- Job: closes the foot of a staked wire plant cover, keeps its ribs spaced and meets the ground when the cover is pushed in.
- Datum: the cover's axis and the ring's own mid-plane.
- Eight straight 3 mm wire ribs stand 45° apart and lean inward 13.7° as they rise. Their axes cross the mid-plane 148 mm from the cover's axis.
- Every second rib runs on into the soil. The other four end just below the ring.
- Netting covers the ribs from outside, and its cut ends are fixed to the ring's outer side.
- Load: a 150 N push from above reaches the eight ribs evenly. The ring carries the 19 N from each short rib across to the staked ones.
- Wet soil, outdoors.
- 60,000 a year.

The ring has to pass outside the ribs, so that the netting's ends can be welded to it. Touching 3 mm ribs whose axes cross at 148 mm puts its middle at a radius of 151 mm, with 0.05 mm allowed for the wires sinking together in the weld. The outside is then 305 mm.

The section follows from the short ribs. Each loads the ring midway between two stakes, which gives 19 × 151 × tan 22.5°/2 = 594 N mm. In 3 mm wire that is 224 MPa, against 355 MPa for S355. In 2.5 mm wire it would be 387 MPa, and the ring would stay bent.

It is a plain round hoop, rolled from coil and butt-welded shut. Low-carbon wire suits both that weld and the resistance welds at the ribs. Black powder goes on after welding.

CAD program (CadQuery, mm):

```python
"""Base ring."""

import cadquery as cq

WIRE = 3
BASE_R = 151
radius = BASE_R

result = (
    cq.Workplane("XZ")
    .center(radius, 0)
    .circle(WIRE / 2)
    .revolve(360, (-radius, 0, 0), (-radius, 1, 0))
)
```
